A toy robot senses hands through small round windows in its chest. This one covers an infrared emitter. Heights count outward from the seat, a flat ring on the inside of the chest.

1. It passes 940 nm light and hides what lies behind.
2. It goes in from inside, through a 6.45 mm hole. The chest's outer surface is about 4.1 mm from the seat; it may stand out by up to 1.5 mm more.
3. Behind the seat there is a round recess of 8.5 mm.
4. A light-tight tube with a 5.9 mm bore ends 1.2 mm behind the seat. It may serve as a backing.
5. Children press and pick at it; it must not come out forwards.
6. 400,000 a year.

The window must be dark to the eye and clear at 940 nm, so I mould it in black infrared-passing polycarbonate, which also stands up to poking. It is a cup. The body is 6.3 mm across at the seat, 0.15 mm under the hole, and narrows slightly toward the front for draft. An 8.3 mm flange, 1 mm thick, bears on the seat, so it can't be pulled out. The tube's end lies 0.2 mm behind the flange and traps it without glue or screws.

The face is 5 mm from the seat, just under 1 mm proud of the chest. The lens is domed but stays 0.1 mm below the rim, so the rim takes the scratches. The cup is hollow from behind: the lens is 1 to 1.2 mm thick and the wall about 1 mm, so it cools evenly and little light is lost.

The model, in CadQuery:

```python
"""Emitter window."""

import math
import cadquery as cq

EMITTER_D = 6.3
SENSOR_FACE, SENSOR_SEAT, FLANGE_T = -28.4, -23.4, 1
d = EMITTER_D

r, top = d / 2, SENSOR_SEAT - SENSOR_FACE

# domed face: level on the axis, falling 0.5 to its rim
dome_r = ((r - 1.2) ** 2 + 0.5**2) / (2 * 0.5)
half = math.asin((r - 1.2) / dome_r) / 2

result = (
    cq.Workplane("XZ")
    .moveTo(0, top - 0.1)
    .threePointArc(
        (dome_r * math.sin(half), top - 0.1 - dome_r * (1 - math.cos(half))),
        (r - 1.2, top - 0.6),
    )
    .lineTo(r - 0.9, top)
    .lineTo(r - 0.3, top)
    .lineTo(r - 0.06, top - 0.3)
    .lineTo(r, 0)
    .lineTo(r + 1, 0)
    .lineTo(r + 1, -FLANGE_T)
    .lineTo(r - 1, -FLANGE_T)
    .lineTo(r - 1.1, top - 1.6)
    .lineTo(0, top - 1.3)
    .close()
    .revolve(360, (0, 0), (0, 1))
)
```
